An air cylinder that closes a row of gripper forks must rock a few degrees about an axis in front of its body. Design the mount that gives it that axis.

Take the cylinder's front face, on its centre line, as zero. The cylinder is 75 square there, with a centring spigot 38 across and 15 long and four M8 threads, 18 deep, on a 56 square. The rocking axis lies at 16, across the cylinder. It runs in two fixed bronze bushes, 16 bore and 12 long, in plates whose inner faces stand 78 apart. The piston rod is 20 thick; when it is in, its shoulder is at 25, and a nut 28 across corners must still turn just beyond it. Above, a plate lies 54 from the centre line.

Push 1870 N, pull a little less, ten times a minute. Dust. 120 of them a year.

I make it a block that bolts to the cylinder's face, with a pressed steel pin on each side, since aluminium journals would wear in the bushes. The body is 6061-T6, milled from a sawn block; both pin seats are reamed in line from one side.

It is 75 × 77. The 77 leaves 0.5 to each bearing plate. A thickness of 28 puts 8 of metal behind the 16 seats and 4 in front.

The 38 bore centres on the spigot and goes right through, so the nut can turn even when it is set back to the rod's shoulder. The four M8 heads are sunk 8.5 into the front, which leaves 19.5 under them; M8 × 35 screws then reach 15.5 into the cylinder.

Each pin carries 935 N about 6.5 outside the block: 6 N m, or 15 MPa in a 16 pin. The block is black anodised, with the fits masked.

The model, in build123d:

```python
"""Swing trunnion."""

from build123d import *

CLEAR = {4: 4.5, 5: 5.5, 6: 6.6, 8: 9, 10: 11, 12: 13}
SINK = {4: (8, 5.5), 6: (11, 6.5), 8: (14, 8.5)}  # counterbores: across, deep
LEAD = 0.5
TIGHT = 0.02
G3 = (16.662, 1.337)
SWING = dict(bore=63, stroke=70, length=96, side=75, square=56, screw=8, port=G3, flange=77, pin=30)
NOSE = (38, 15)
FLANGE_X = (-12, 16)
FLANGE_R = 8
PIN_D = 16


def aim(point, way):
    """A place at point whose z axis points that way."""
    return Plane(point, z_dir=way).location


def grid(dx, dy, at=(0, 0)):
    return [(at[0] + a * dx / 2, at[1] + b * dy / 2) for a in (-1, 1) for b in (-1, 1)]


def level(points, z):
    return [(x, y, z) for x, y in points]


DOWN = (Align.CENTER, Align.CENTER, Align.MAX)
PY = (0, 1, 0)
MY = (0, -1, 0)
PZ = (0, 0, 1)
MZ = (0, 0, -1)


def drilled(points, face, d, depth):
    """Holes that start at these points of a face that looks that way."""
    with Locations(*[aim(p, face) for p in points]):
        Cylinder(d / 2, depth, align=DOWN, mode=Mode.SUBTRACT)


def seat(point, face, d, depth):
    """A reamed or bored seat with its lead-in."""
    drilled([point], face, d, depth)
    with Locations(aim(point, face)):
        Cone(d / 2, d / 2 + LEAD, LEAD, align=DOWN, mode=Mode.SUBTRACT)


FLANGE_T = FLANGE_X[1] - FLANGE_X[0]
c = SWING

screws = level(grid(c["square"], c["square"]), FLANGE_T)
with BuildPart() as flange:
    with BuildSketch():
        RectangleRounded(c["side"], c["flange"], FLANGE_R)
    extrude(amount=FLANGE_T)
    seat((0, 0, 0), MZ, NOSE[0], FLANGE_T)
    for face in (PY, MY):
        seat((0, face[1] * c["flange"] / 2, FLANGE_X[1]), face, PIN_D - TIGHT, c["flange"] / 2)
    drilled(screws, PZ, CLEAR[c["screw"]], FLANGE_T)
    drilled(screws, PZ, *SINK[c["screw"]])

result = flange.part
```
